Water reaches the robot through an arm that turns with the hose. Design the hollow spindle it stands on. 300 a year, one each.

Datum: the underside of the swivel body, z up.
- Ball bearings, bore 25, at z 0 to 9 and 35 to 44. The inner rings are 30.3 across, and the body ends at 44.
- Between them a 25.1 mm bore with outlets at z 22. Water must leave there at any angle.
- Below is a 36 mm hole, closed at z -5.
- The arm's removable head, 34 across with a 22 mm bore, stands from z 52 to 102 under an M10 nut. Its water port is at z 88. A 3 mm pin under it, 14 from the axis on the arm's side, protrudes 3 mm and must turn the spindle.

Up to 4 bar and 14 l/min. The hose bends the spindle with 57 N m, in the arm's plane. Pressure shouldn't push on the nut or bearings.

Water enters and leaves sideways, each time between two O-rings of equal size, so pressure gives no thrust. An 11.8 mm bore joins the two places. It is drilled from below and shut with an R1/4 taper plug, and the tail ends at z -3.5, inside its hole.

I turn it from stainless 304. The journal is 24.98 mm, with a circlip groove under the lower bearing. A 30.3 mm shoulder touches only the upper inner ring, and a 36 mm collar above it carries the arm's head. A notch 3.3 mm wide in the collar takes the pin.

The stem is 21.95 mm. At its root 57 N m gives 60 MPa, even if the nut's clamping helps nothing. It stops at z 101.5, so the nut clamps the head and not the stem.

Two 6 mm ports open into a ring groove at z 22. They lie square to the arm, where bending stress is least.

CAD program (FreeCAD, mm):

```python
"""Swivel spindle. Water enters its stem and leaves by a ring gallery, each between two O-rings, so that pressure gives no thrust on the nut or the bearings."""

import FreeCAD as App
import Part
from FreeCAD import Vector

B6905 = (25, 42, 9, 30.3)
CLIP25 = (23.9, 1.2, 3)
SLIP = 0.02
LEAD = 0.5
RELIEF = {6: (4.4, 2), 8: (6.2, 2.5), 10: (7.7, 2.5)}
LID_TOP = 148
G14 = (13.16, 1.337)
FLANGE_T = 5
BODY_H = 44
OUTLET_Z = 22
BODY_Z = LID_TOP + FLANGE_T
RING_Z = (15, 29)
RING_GROOVE = (21.8, 2.7)
GALLERY = (21, 7)
PORT_D = 6
SPINDLE_TAIL = 3.5
SPINDLE_BORE = 11.8
PLUG_THREAD = 12
SPINDLE_COLLAR = 36
HEAD_LOW = 52
HEAD_TOP = 102
NUT_BOSS = (20, 10)
STEM_D = 22
STEM_PLAY = 0.05
STEM_GROOVE = 18.7
STEM_RING_AT = 8.5
STEM_PORT = 8
STEM_STUD = 10
PIN_NOTCH = (3.3, 12, 6)
NOTCH_Z = HEAD_LOW + 1.5
WAND_Z = 241
X, Y, Z = Vector(1, 0, 0), Vector(0, 1, 0), Vector(0, 0, 1)


def turned(outside, start=0, lead=LEAD):
    """Turned piece from (diameter, up to z) steps, with a lead-in on every outer corner."""
    ring = [Vector(0, 0, start)]
    for d, end in outside:
        ring += [Vector(d / 2, 0, start), Vector(d / 2, 0, end)]
        start = end
    ring.append(Vector(0, 0, start))
    points = []
    for a, p, b in zip(ring[-1:] + ring, ring, ring[1:] + ring[:1]):
        u, v = a - p, b - p
        cut = min(lead, u.Length / 2.5, v.Length / 2.5)
        if p.x > 0 and u.cross(v).y > 0:
            points += [p + w.normalize() * cut for w in (u, v)]
        else:
            points.append(p)
    return Part.Face(Part.makePolygon(points + points[:1])).revolve(Vector(0, 0, 0), Z, 360)


def groove(floor, start, width):
    """Ring that cuts a groove with that floor diameter."""
    base = Vector(0, 0, start)
    return Part.makeCylinder(floor / 2 + 8, width, base).cut(Part.makeCylinder(floor / 2, width, base))


def keyway(shaft, middle, key):
    """Pocket for a round-ended key, on the +x side of a shaft along z."""
    width, length, depth = key
    x, r = shaft / 2 - depth, width / 2
    low, high = middle - length / 2 + r, middle + length / 2 - r
    a, b = Vector(x, -r, low), Vector(x, r, low)
    c, d = Vector(x, r, high), Vector(x, -r, high)
    outline = [
        Part.Arc(a, Vector(x, 0, low - r), b),
        Part.LineSegment(b, c),
        Part.Arc(c, Vector(x, 0, high + r), d),
        Part.LineSegment(d, a),
    ]
    return Part.Face(Part.Wire([e.toShape() for e in outline])).extrude(X * shaft)


INLET_Z = WAND_Z - BODY_Z
STEM_TOP, STUD_TOP, STEM_RING_Z = HEAD_TOP - 0.5, HEAD_TOP + NUT_BOSS[1], (INLET_Z - STEM_RING_AT, INLET_Z + STEM_RING_AT)

steps = [(B6905[0] - SLIP, BODY_H), (B6905[3], BODY_H + 1.5), (SPINDLE_COLLAR, HEAD_LOW), (STEM_D - STEM_PLAY, STEM_TOP), (STEM_STUD, STUD_TOP)]
rings = [(RING_GROOVE[0], z) for z in RING_Z] + [(STEM_GROOVE, z) for z in STEM_RING_Z]

spindle = turned(steps, start=-SPINDLE_TAIL)
spindle = spindle.cut(groove(CLIP25[0], -CLIP25[1] - 0.1, CLIP25[1] + 0.1))
spindle = spindle.cut(groove(GALLERY[0], OUTLET_Z - GALLERY[1] / 2, GALLERY[1]))
spindle = spindle.cut(groove(RELIEF[STEM_STUD][0], STEM_TOP, RELIEF[STEM_STUD][1]))
for floor, z in rings:
    spindle = spindle.cut(groove(floor, z - RING_GROOVE[1] / 2, RING_GROOVE[1]))
spindle = spindle.removeSplitter()

# the bore ends in the drill's point
tail = Vector(0, 0, -SPINDLE_TAIL)
bore_end = INLET_Z + STEM_PORT / 2
spindle = spindle.cut(Part.makeCylinder(SPINDLE_BORE / 2, SPINDLE_TAIL + bore_end, tail))
spindle = spindle.cut(Part.makeCone(SPINDLE_BORE / 2, 0, 0.3 * SPINDLE_BORE, Vector(0, 0, bore_end)))
spindle = spindle.cut(Part.makeCylinder(G14[0] / 2, PLUG_THREAD, tail))  # G1/4

# inlet on the +x side only, its seam turned clear of the end of the bore
inlet = Part.makeCylinder(STEM_PORT / 2, STEM_D / 2)
inlet.Placement = App.Placement(Vector(0, 0, INLET_Z), App.Rotation(Y, Z, X, "ZXY"))
spindle = spindle.cut(inlet)
spindle = spindle.cut(Part.makeCylinder(PORT_D / 2, B6905[0], Vector(0, -B6905[0] / 2, OUTLET_Z), Y))
spindle = spindle.cut(keyway(SPINDLE_COLLAR, NOTCH_Z, PIN_NOTCH))

result = spindle
Part.show(result)
```
